This is the lower housing of a small model-aircraft servo. x and y run from its centre, z from its base, in mm.

- Outside 23 x 12 at the rim, z = 16.3, where a cover closes it; it drops into an airframe pocket.
- An inner deck, 20.8 x 9.8, rests in it with its underside at z = 15.
- Four 1 mm screws from below at x = ±9.9, y = ±4.4; heads 1.7 across and 0.5 high, nothing proud of the base.
- A motor hangs from the deck at x = −5.14: 10 x 8, foot at z = 3. It may not be clamped, nor slide out.
- A circuit board, 9 wide, spans x = 0.35 to 9.15, underside at z = 8.8; its two +x corners are cut off at 45 degrees, 1.8 along each edge. Pins soldered at x = 8.05 hold it; at x = 1.55 it is only slipped on two pegs that hang from the deck, so keep it from dropping there.
- A 3 x 1 ribbon lead leaves the +x end at z = 3.8. A tongue on the deck comes down on it to z = 4.23; it is 3.1 wide there and widens 3 degrees a side upward.
- 20 N pull on the lead; 50 N down on the deck.
- 200,000 a year.

The deck, tongue and lead all arrive from above, so everything inside this tub can face upward. That suits an ABS moulding with no slide: the lead's slot is simply open at the rim. Walls are 1.05 mm, with 0.5 degree of draft inside and out, so they stay even.

Ten ribs rise to z = 15 and carry the deck: two beside each screw and a middle pair. The 50 N goes down through them.

The screw bosses end at z = 2.8, as do two ribs under the motor. That leaves 0.2 mm below its foot: the screws can't clamp it, yet it can't slide out. Corner notches 0.6 mm deep hide the 0.5 mm heads. Two ledges stop 0.2 mm under the board.

At the slot's foot a saddle stands at z = 3.38. With the tongue at 4.23, the 1 mm ribbon is squeezed into 0.85 mm, and a 0.15 mm ridge bites its insulation. The hold at 20 N is to be tested.

The model, in CadQuery:

```python
"""Bottom case."""

from math import radians, tan
import cadquery as cq

LENGTH, WIDTH = 23, 12
WALL = 1.05
DRAFT = 0.5
CORNER_R = 0.8
INNER_R, ROOM_CORNER_R = 0.3, 0.5
SEAM_Z, SEAM_BREAK = 16.3, 0.08
EDGE_R = 0.2
SCREW_PITCH_X, SCREW_PITCH_Y = 19.8, 8.8  # far enough in for a wall of 0.9 outside them
SCREW_CLEAR_D = 1.1
FOOT_BOSS_D = 3.7
GUIDE_OFFSET = 1.15  # from each screw to the two ribs beside it
NOTCH_R, NOTCH_H = 0.95, 0.6
DECK_Z = 15
MIDDLE_RIB_X = -0.45
CENTRE_PLAY = 0.02
MOTOR_PINION, WHEEL_1 = (0.2, 9, 0.35, 1, 1.2), (0.2, 41, -0.35, 1.05, 1.25)
PINION_1, WHEEL_2 = (0.2, 12, 0.2, 1.1, 1.25), (0.2, 45, -0.2, 1, 1.35)
OUTPUT_X = 5.6
PIN_X = OUTPUT_X - WHEEL_2[0] * (WHEEL_2[1] + PINION_1[1]) / 2 - CENTRE_PLAY
MOTOR_X = PIN_X - WHEEL_1[0] * (WHEEL_1[1] + MOTOR_PINION[1]) / 2 - CENTRE_PLAY
ROOM = 0.2  # left under the motor and the board
MOTOR_L = 12
MOTOR_FOOT = DECK_Z - MOTOR_L
FOOT_BOSS_TOP = MOTOR_FOOT - ROOM  # two of the case's screw bosses reach under the motor; the screws must not clamp it
BOARD_Z = 8.8
RIB_T, RIB_H, LEDGE_X = 0.95, 0.7, 2.6
LEAD_Z = 3.8
CLAMP_X, CLAMP_GAP, CLAMP_RIDGE = 9.65, 0.85, (0.5, 0.15)
SADDLE_Z = LEAD_Z - CLAMP_GAP / 2
SADDLE_W = 2.7
SLOT_W = 3.1
SLOT_TAPER = 3


def drawn_in(height):
    """How far a drafted wall leans in over that height."""
    return height * tan(radians(DRAFT))


def hanging_block(length, width, corner_r, depth):
    """A drafted block with rounded corners, from the seam down."""
    outline = cq.Sketch().rect(length, width).vertices().fillet(corner_r)
    return (
        cq.Workplane("XY")
        .placeSketch(outline)
        .extrude(depth, taper=DRAFT)
        .rotate((0, 0, 0), (1, 0, 0), 180)
        .translate((0, 0, SEAM_Z))
    )


def floor_blocks(points, length, width, top):
    """Drafted blocks that stand on the floor, length by width at their tops."""
    height = top - WALL
    spread = 2 * drawn_in(height)
    return (
        cq.Workplane("XY", origin=(0, 0, WALL))
        .pushPoints(points)
        .rect(length + spread, width + spread)
        .extrude(height, taper=DRAFT)
    )


def side_ribs(xs, top, height=RIB_H):
    """Ribs that stand on both long walls of the bottom case."""
    depth = height + WALL / 2
    y = (WIDTH - WALL - depth * 2) / 2 + depth / 2
    return floor_blocks([(x, side * y) for x in xs for side in (-1, 1)], RIB_T, depth, top)


def lead_slot(bottom, top):
    """The lead's slot in the end wall from bottom to top, seen along x."""
    half = lambda z: SLOT_W / 2 + (z - SADDLE_Z) * tan(radians(SLOT_TAPER))
    return (
        cq.Workplane("YZ", origin=(CLAMP_X, 0, 0))
        .polyline([(-half(bottom), bottom), (half(bottom), bottom), (half(top), top), (-half(top), top)])
        .close()
    )


def clamp_ridge(x, z, way):
    """The section of a ridge that bites the lead's insulation, from z upward (1) or downward (-1)."""
    wide, high = CLAMP_RIDGE
    return (
        cq.Workplane("XZ")
        .polyline([(x - wide / 2, z), (x + wide / 2, z), (x + wide / 4, z + way * high), (x - wide / 4, z + way * high)])
        .close()
    )


case = (
    hanging_block(LENGTH, WIDTH, CORNER_R, SEAM_Z)
    .faces("<Z").edges().fillet(EDGE_R)
    .faces(">Z").edges().chamfer(SEAM_BREAK)
)
room = (
    hanging_block(LENGTH - 2 * WALL, WIDTH - 2 * WALL, ROOM_CORNER_R, SEAM_Z - WALL)
    .faces("<Z").edges().fillet(INNER_R)
)
case = case.cut(room)

# Bosses over the screw heads
bosses = (
    cq.Workplane("XY", origin=(0, 0, NOTCH_H))
    .rarray(SCREW_PITCH_X, SCREW_PITCH_Y, 2, 2)
    .circle(FOOT_BOSS_D / 2)
    .extrude(FOOT_BOSS_TOP - NOTCH_H)
    .intersect(cq.Workplane("XY").box(LENGTH - WALL, WIDTH - WALL, SEAM_Z, centered=(True, True, False)))
)
case = case.union(bosses)

# Ribs that carry the deck: two beside each screw, and a middle pair
guide_x = SCREW_PITCH_X / 2 - GUIDE_OFFSET
guide_y = SCREW_PITCH_Y / 2 - GUIDE_OFFSET
case = case.union(side_ribs((-guide_x, MIDDLE_RIB_X, guide_x), DECK_Z))
end_rib_l = RIB_H + WALL / 2
end_rib_x = (LENGTH - WALL - end_rib_l) / 2
case = case.union(
    floor_blocks([(i * end_rib_x, j * guide_y) for i in (-1, 1) for j in (-1, 1)], end_rib_l, RIB_T, DECK_Z)
)

# Ledges that keep the board on its pegs, and the seat under the motor
case = case.union(side_ribs([LEDGE_X], BOARD_Z - ROOM, RIB_T))
case = case.union(side_ribs([MOTOR_X], MOTOR_FOOT - ROOM, 2 * RIB_T))

# Slot for the lead, open at the rim, and the saddle at its foot
case = case.cut(lead_slot(SADDLE_Z, SEAM_Z).extrude(2 * WALL))
saddle_l = (LENGTH - WALL) / 2 - CLAMP_X
case = case.union(floor_blocks([(CLAMP_X + saddle_l / 2, 0)], saddle_l, SADDLE_W, SADDLE_Z))
case = case.union(clamp_ridge(CLAMP_X + CLAMP_RIDGE[0], SADDLE_Z, 1).extrude(SADDLE_W / 2, both=True))

# Notches for the screw heads, open toward the corners, and the screws' ways
notches = (
    cq.Workplane("XY")
    .rarray(SCREW_PITCH_X + 2 * NOTCH_R, SCREW_PITCH_Y + 2 * NOTCH_R, 2, 2)
    .rect(4 * NOTCH_R, 4 * NOTCH_R)
    .extrude(NOTCH_H)
    .edges("|Z")
    .fillet(NOTCH_R)
)
case = case.cut(notches)
screw_way = cq.Solid.makeCone(SCREW_CLEAR_D / 2, SCREW_CLEAR_D / 2 + drawn_in(SEAM_Z), SEAM_Z)
case = case.cut(
    cq.Workplane("XY")
    .rarray(SCREW_PITCH_X, SCREW_PITCH_Y, 2, 2)
    .eachpoint(lambda loc: screw_way.moved(loc))
)

result = case
```
